- Fixed axle on which a film spool turns; the spool's motor lies inside it.
- Datum: the core's near end, z inward. The core runs from z = 0 to 74.
- A support plate ends at z = -19. It has a 44 mm hole and four M5 screws on an 84 mm circle, entering 6 mm.
- A ratchet with a 72 mm bore turns between z = -12 and -9.
- Bearings: 60 x 78 x 10 mm from z = -9 to 1; 50 x 65 x 7 mm from z = 68 to 75.
- A steel collar, 59 mm bore, 65 mm outside, is pinned at z = 1 to 15 and retains the first bearing.
- Motor: 36 mm across, 111.5 mm long, flange at z = 71, 22 mm pilot, four M3 on a 28 mm circle.
- Load: 8 kg of spool and film, 3 N m.
- Two a year.

Everything lies about one axis, so the spindle is a tube turned from 7075-T6 in two chuckings. A 40 mm bore lets the 36 mm motor slide in from the far side of the support plate. It stops at a 4 mm end wall with the pilot hole and four screw holes.

At the root a flange, 100 mm across and 6 mm thick, takes the four M5 threads and stays 1 mm clear of the ratchet. A 64 mm shoulder passes through the ratchet and backs the first bearing. The diameters then fall from 60 to 58.95, 54 and 50 mm, so both bearings and the collar go on from the free end.

Three 3 mm pin holes at z = 10 are reamed through collar and spindle together. The pins stop short of the motor. With 78 N about 50 mm from the flange, stress stays below 1 MPa.

The model, in CadQuery:

```python
"""Star take-up spindle."""

import cadquery as cq

CLEAR = {3: 3.4, 4: 4.5, 5: 5.5, 6: 6.6, 8: 9, 10: 11}  # clearance holes
LEAD_IN = 0.5

CHEEK_T = 10
MOTOR_PILOT = 22
MOTOR_CIRCLE = 28
SPOOL_FLANGE_T = 3
DISC_T = 6
FILMS = {"Terrain": 246, "Star": 74}  # core length
ROOT_GAP = 19
COLLAR_D, COLLAR_BORE, COLLAR_Z, COLLAR_LONG = 65, 59, 1, 14
DISC_OUT = SPOOL_FLANGE_T + DISC_T
film = "Star"

end, collar = FILMS[film] + 1, COLLAR_Z + COLLAR_LONG
collar_r = (COLLAR_BORE - 0.05) / 2
pilot_r = (MOTOR_PILOT + 0.5) / 2

profile = [  # radius, z
    (20, -ROOT_GAP + LEAD_IN),
    (20 + LEAD_IN, -ROOT_GAP),
    (50 - LEAD_IN, -ROOT_GAP),
    (50, -ROOT_GAP + LEAD_IN),
    (50, -13 - LEAD_IN),
    (50 - LEAD_IN, -13),
    (32, -13),
    (32, -DISC_OUT),
    (30, -DISC_OUT),
    (30, COLLAR_Z),
    (collar_r, COLLAR_Z),
    (collar_r, collar - LEAD_IN),
    (collar_r - LEAD_IN, collar),
    (27, collar),
    (27, end - 7),
    (25, end - 7),
    (25, end - LEAD_IN),
    (25 - LEAD_IN, end),
    (pilot_r, end),
    (pilot_r, end - 4),
    (20, end - 4),
]
tube = cq.Workplane("XZ").polyline(profile).close().revolve(360, (0, 0), (0, 1))

# spindle screws in the root flange
tube = tube.cut(
    cq.Workplane("XY", origin=(0, 0, -ROOT_GAP - 1))
    .polarArray(84 / 2, 45, 360, 4)
    .circle(5 / 2)
    .extrude(CHEEK_T)
)

# motor screws in the end wall
tube = tube.cut(
    cq.Workplane("XY", origin=(0, 0, end - 5))
    .polarArray(MOTOR_CIRCLE / 2, 45, 360, 4)
    .circle(CLEAR[3] / 2)
    .extrude(6)
)

# collar dowels, from the bore outwards
dowel = cq.Workplane("YZ", origin=(0, 0, COLLAR_Z + 9)).circle(3 / 2).extrude(COLLAR_D / 2)
for angle in (60, 180, 300):
    tube = tube.cut(dowel.rotate((0, 0, 0), (0, 0, 1), angle))

result = tube
```
